Under a hoverboard's rubber foot cover, a stiff plate must turn the foot's pressure into a 3 mm push on two rubber springs, then pass the rider's weight to the metal deck. Take the deck as height 0 and x outboard from the board's middle. The cover's underside is at 6 mm, over an outline 9 mm inside the corners (85, ±42), (122, ±69.5), (219.5, ±69.5). The springs' 8 mm tops stand 20 mm below the deck at (198, ±44), in wells 18 mm wide at the bottom. They must never take more than their 3 mm of travel, though one foot may bring 1000 N. Yearly need: 200,000.

One piece has to be hinge, lever and stop. I mould it in nylon with 30% glass, which is stiff enough for a 2.2 mm plate on ribs.

The inner cross rib, at x = 98, stands on the deck together with the inner ends of the lengthwise ribs, which lie flat as far as x = 100. That line is the rocking edge. From x = 100 outward the ribs' lower edges slope up, to 3 mm above the deck in line with the springs. When the plate has tipped that far, all ribs land together, so the 1000 N goes into the deck and not into the springs. Six cross ribs and six lengthwise ribs spread it.

Two plungers reach 20 mm below the deck. They are 10 mm across at the tip, which leaves 4 mm all round in the wells for the tilt. They are cored from above to walls of about 2 mm, so they don't leave sink marks or cool slowly.

The part in CadQuery (millimetres):

```python
"""Pad plate. Rocks at x = 100, on the inner ends of its lengthwise ribs; a foot sinks its plungers into the springs (TRIGGER) until its ribs lie on the deck.

z = 0 is at the springs' tops, 20 below the deck, which is at FRAME_TOP.
"""

import math
import cadquery as cq

DRAFT = 1.5
PAD_X, PAD_HALF_WIDTH, PAD_NOSE, PAD_CORNERS = (85, 219.5), 69.5, (122, 42), (30, 60, 10)
PAD_TRAVEL, PAD_PLATE_Z, ROCKER_X = 3, (23.8, 26), 98
PLATE_INSET = 9
FRAME_TOP = 20
TRIGGER = (198, 44)


def both(place):
    """The place on both sides of the middle line."""
    return [(place[0], side * place[1]) for side in (1, -1)]


def mirrored(half):
    """A closed outline from its half on +y."""
    return [*[(x, -y) for x, y in half], *half[::-1]]


def pins(places, d, tip, root, draft=DRAFT):
    """Round bosses or cored holes along z, d across at the tip and thicker toward the root."""
    length = root - tip
    pin = cq.Solid.makeCone(d / 2, d / 2 + length * math.tan(math.radians(draft)), length)
    return (
        cq.Workplane("XY", origin=(0, 0, tip))
        .pushPoints(places)
        .eachpoint(lambda loc: pin.moved(loc), useLocalCoordinates=True)
    )


def rib(a, b, width, root, tip, draft=DRAFT):
    """A round-ended rib from a to b, hanging from its root and narrowing to its tip."""
    angle = math.degrees(math.atan2(b[1] - a[1], b[0] - a[0]))
    return (
        cq.Workplane("XY")
        .center((a[0] + b[0]) / 2, (a[1] + b[1]) / 2)
        .slot2D(math.dist(a, b) + width, width, angle)
        .extrude(root - tip, taper=draft)
        .mirror("XY")
        .translate((0, 0, root))
    )


def pad_outline():
    points = mirrored([(PAD_X[0], PAD_NOSE[1]), (PAD_NOSE[0], PAD_HALF_WIDTH), (PAD_X[1], PAD_HALF_WIDTH)])
    outline = cq.Face.makeFromWires(cq.Wire.makePolygon([cq.Vector(x, y, 0) for x, y in points], close=True))
    for x, radius in zip((PAD_X[0], PAD_NOSE[0], PAD_X[1]), PAD_CORNERS):
        outline = outline.fillet2D(radius, [v for v in outline.Vertices() if abs(v.X - x) < 0.1])
    return outline.outerWire()


(under, top), heel = PAD_PLATE_Z, ROCKER_X + 2
plate = (
    cq.Workplane("XY")
    .newObject([pad_outline()])
    .toPending()
    .offset2D(-PLATE_INSET)
    .extrude(top - under, taper=DRAFT)
    .translate((0, 0, under))
)
for x, y in ((ROCKER_X, 33), (118, 50), (140, 57), (165, 57), (185, 57), (207, 56)):
    plate = plate.union(rib((x, -y), (x, y), 1.8, under, FRAME_TOP))
for y in range(-30, 31, 12):
    plate = plate.union(rib((ROCKER_X, y), (207, y), 1.6, under, FRAME_TOP))

# the ribs slope, so that all land together
slope = (
    cq.Workplane("XZ")
    .polyline([
        (heel, FRAME_TOP),
        (heel, FRAME_TOP - 1),
        (PAD_X[1], FRAME_TOP - 1),
        (PAD_X[1], FRAME_TOP + PAD_TRAVEL * (PAD_X[1] - heel) / (TRIGGER[0] - heel)),
    ])
    .close()
    .extrude(PAD_HALF_WIDTH, both=True)
)
plate = (
    plate.cut(slope)
    .union(pins(both(TRIGGER), 10, 0, under))
    .cut(pins(both(TRIGGER), 6, 2, top))
)

result = plate
```
